- Houses the pilot's camera at the nose of a small quadcopter. It must protect the lens in crashes and carry heat away.
- Datum: on the optical axis, z forward, y up.
- The camera body is 13.4 x 12.4 mm with 1.6 mm corners, from z -5 to 1.5. The lens is 8 mm across, and its glass ends at z 12.
- The camera goes in from behind. A flat cap closes the back at z -5, with two M1.6 screws at x ±8.4.
- Side dampers bear on it 20 mm apart. Through each pass two M2 screws, at (y -3, z 0), the tilt axis, and (y 3, z -1). They reach in 2.4 mm.
- Behind z 8.5, keep within 13.5 mm of the tilt axis.
- It hits concrete nose first.
- 1,500 a year.

A moulded housing would be lighter, but would keep the heat in and crack at the nose. I mill this one from aluminium 6061 and anodise it black.

The room for the camera is cut from behind with 0.1 mm of clearance on each side. In front, an octagonal guard 13.4 mm across runs to z 13, so the glass sits 1 mm behind its rim.

Lugs on both sides bring the width to 20 mm. They leave 3.2 mm of wall for the M2 threads, and the screws use 2.4 mm of it, so they stop short of the camera. The M1.6 threads for the cap are cut into the same lugs from behind.

The body flares 2.2 mm beyond the guard's outline, and 1 mm grooves at 2 mm pitch are cut into the flare on all four sides for cooling. Above and below the camera, 1.3 mm of wall remains under them. A plain band crosses the underside.

The model, in FreeCAD:

```python
"""Camera armour."""

import math

import FreeCAD as App
import Part
from FreeCAD import Vector

TAP_DRILL = {1.6: 1.25, 2: 1.6, 2.5: 2.05, 3: 2.5}
CAMERA_W = 20  # the 19 to 20 mm camera standard
PIVOT_DROP, LOCK = 3, (3, -1)  # pivot below the optical axis; lock screw (y, z)
GUARD_AF, GUARD_Z, LENS_Z, COLLAR_Z, COLLAR_R = 13.4, 10.5, 13, 8.5, 3
ARMOUR_FLARE = 2.2
ARMOUR_BACK = -5
LUG_H = 9.6
LUG_Z = 2.2
CAP_SCREW_X = 8.4
FIN_PITCH, FIN_GAP, FIN_ROOT, FINS, BAND = 2, 1, 7.6, 5, (-3.2, 1.5)  # a plain band crosses the underside
GUARD_RIM, GUARD_NECK, GUARD_EDGE = 1.3, 12.4, 0.4
SENSOR = (13.4, 12.4)
SENSOR_R = 1.6
SENSOR_L = 6.5
LENS_D = 8
FIT = 0.2
CAP_THREAD = 3.8

X, Z = Vector(1, 0, 0), Vector(0, 0, 1)


def square(width, height, radius, z, grow=0):
    """A wire round a rectangle with rounded corners; grow moves its edges outward."""
    x, y = width / 2 - radius, height / 2 - radius
    corners = [(x, y, 0), (-x, y, 90), (-x, -y, 180), (x, -y, 270)]
    arcs = [Part.makeCircle(radius + grow, Vector(cx, cy, z), Z, start, start + 90) for cx, cy, start in corners]
    edges = []
    for arc, following in zip(arcs, arcs[1:] + arcs[:1]):
        end = arc.valueAt(arc.LastParameter)
        edges += [arc, Part.makeLine(end, following.valueAt(following.FirstParameter))]
    return Part.Wire(edges)


def prism(wire, height):
    return Part.Face(wire).extrude(Vector(0, 0, height))


def polar(radius, angle):
    return radius * math.cos(math.radians(angle)), radius * math.sin(math.radians(angle))


FLARE_Z = COLLAR_Z - ARMOUR_FLARE / math.tan(math.radians(30))
ARMOUR_GROOVES = {0: [(FINS, LUG_Z + 0.3, COLLAR_Z)], 180: [(FINS, LUG_Z + 0.3, COLLAR_Z)], 90: [(FINS, ARMOUR_BACK - 1, COLLAR_Z)],
                  270: [(FINS, ARMOUR_BACK - 1, BAND[0]), (FINS - 1, BAND[1], COLLAR_Z)]}


def groove_places(count):
    return [(k - (count - 1) / 2) * FIN_PITCH for k in range(count)]


def groove(at, start, end):
    """An upright slot with round ends, cut into the +x side."""
    r = FIN_GAP / 2
    a, b = Vector(FIN_ROOT, at - r, start + r), Vector(FIN_ROOT, at + r, start + r)
    c, d = Vector(FIN_ROOT, at + r, end - r), Vector(FIN_ROOT, at - r, end - r)
    wire = Part.Wire([
        Part.Arc(a, Vector(FIN_ROOT, at, start), b).toShape(),
        Part.makeLine(b, c),
        Part.Arc(c, Vector(FIN_ROOT, at, end), d).toShape(),
        Part.makeLine(d, a),
    ])
    return Part.Face(wire).extrude(X * ARMOUR_FLARE)


def octagon(across, z):
    points = [Vector(*polar(across / 2 / math.cos(math.pi / 8), 22.5 + 45 * k), z) for k in range(8)]
    return Part.makePolygon(points + points[:1])


base = prism(square(GUARD_AF, GUARD_AF, COLLAR_R, ARMOUR_BACK, ARMOUR_FLARE), FLARE_Z - ARMOUR_BACK)
flare = Part.makeLoft([square(GUARD_AF, GUARD_AF, COLLAR_R, FLARE_Z, ARMOUR_FLARE),
                       square(GUARD_AF, GUARD_AF, COLLAR_R, COLLAR_Z)], True, True)
collar = prism(square(GUARD_AF, GUARD_AF, COLLAR_R, COLLAR_Z), GUARD_Z - COLLAR_Z)
neck = prism(octagon(GUARD_NECK, GUARD_Z), LENS_Z - GUARD_RIM - GUARD_Z)
rim = prism(octagon(GUARD_AF, LENS_Z - GUARD_RIM), GUARD_RIM)
rim = rim.makeChamfer(GUARD_EDGE, [e for e in rim.Edges if abs(e.CenterOfMass.z - LENS_Z) < 1e-6])
lug = prism(square(CAMERA_W, LUG_H, 0.5, ARMOUR_BACK), LUG_Z - ARMOUR_BACK)
armour = base.multiFuse([flare, collar, neck, rim, lug]).removeSplitter()

grooves = []
for angle, rows in ARMOUR_GROOVES.items():
    for count, start, end in rows:
        for at in groove_places(count):
            grooves.append(groove(at, start, end).rotated(Vector(0, 0, 0), Z, angle))
armour = armour.cut(grooves)

armour = armour.cut(prism(square(*SENSOR, SENSOR_R, ARMOUR_BACK, FIT / 2), SENSOR_L))

sink = LENS_D / 2 + 0.8
armour = armour.cut(Part.makeCylinder((LENS_D + FIT) / 2, LENS_Z - ARMOUR_BACK + 2, Vector(0, 0, ARMOUR_BACK - 1)))
armour = armour.cut(Part.makeCone(0, sink, sink, Vector(0, 0, LENS_Z - sink)))

for y, z in ((-PIVOT_DROP, 0), LOCK):
    armour = armour.cut(Part.makeCylinder(2 / 2, 2 * CAMERA_W, Vector(-CAMERA_W, y, z), X))

for x in (CAP_SCREW_X, -CAP_SCREW_X):
    foot = Vector(x, 0, ARMOUR_BACK)
    armour = armour.cut(Part.makeCylinder(1.6 / 2, CAP_THREAD, foot))
    armour = armour.cut(Part.makeCylinder(TAP_DRILL[1.6] / 2, CAP_THREAD + 0.6, foot))

result = armour.removeSplitter()
Part.show(result)
```
